Job: the plate that swings in between the evaporation boat and the wafer and cuts off the vapour. One per machine, 40 a year.

Heights are from the chamber floor. The charge melts at 98 mm and may spread 12.5 mm from the boat's centre. The wafer, Ø76.2, faces down at 257 mm. It hangs centred over the boat, or 44 mm to one side for oblique coating; both must be shaded. Wing screws beside the boat reach up to 128 mm.

The plate is welded under a Ø12 hub, whose lower face is at 136.5 mm. The hub sits on a Ø4 steel arm, 135 mm from the swing axis. Shut, its centre is within 5 mm of the boat's. It swings 48° in about a quarter of a second; open, the glass wall is 55 mm from the hub's centre.

The boat runs at up to 1800 °C in high vacuum. Metal builds up on the underside and has to be stripped off.

How large must the shadow be? The worst ray leaves the charge 12.5 mm off centre and aims at the far edge of the offset wafer, 44 + 38.1 = 82.1 mm out. At the hub's lower face it has covered 38.5/159 of the way up, so it passes 12.5 + 0.242 · 69.6 = 29 mm from the boat's centre. With 5 mm for centring, the blade needs a radius of 34 mm. I make it a disc of Ø76, which leaves 4 mm over and stays 17 mm from the glass when open.

A round plate shades equally in every direction, so it can be welded to the hub at any angle. It is laser cut from 1 mm sheet of 304 and gold plated after welding.

At 1 mm it weighs 36 g and bends the 4 mm arm by only about 0.1 mm. Thicker sheet would add mass at the end of a fast swing and shade no better. Its underside stays 7.5 mm above the wing screws.

The model, in CadQuery:

```python
"""Shutter blade. z = 0 is its underside, 135.5 mm above the chamber floor."""

import cadquery as cq

SHUTTER_D = 76
SHUTTER_T = 1

result = cq.Workplane("XY").circle(SHUTTER_D / 2).extrude(SHUTTER_T)
```
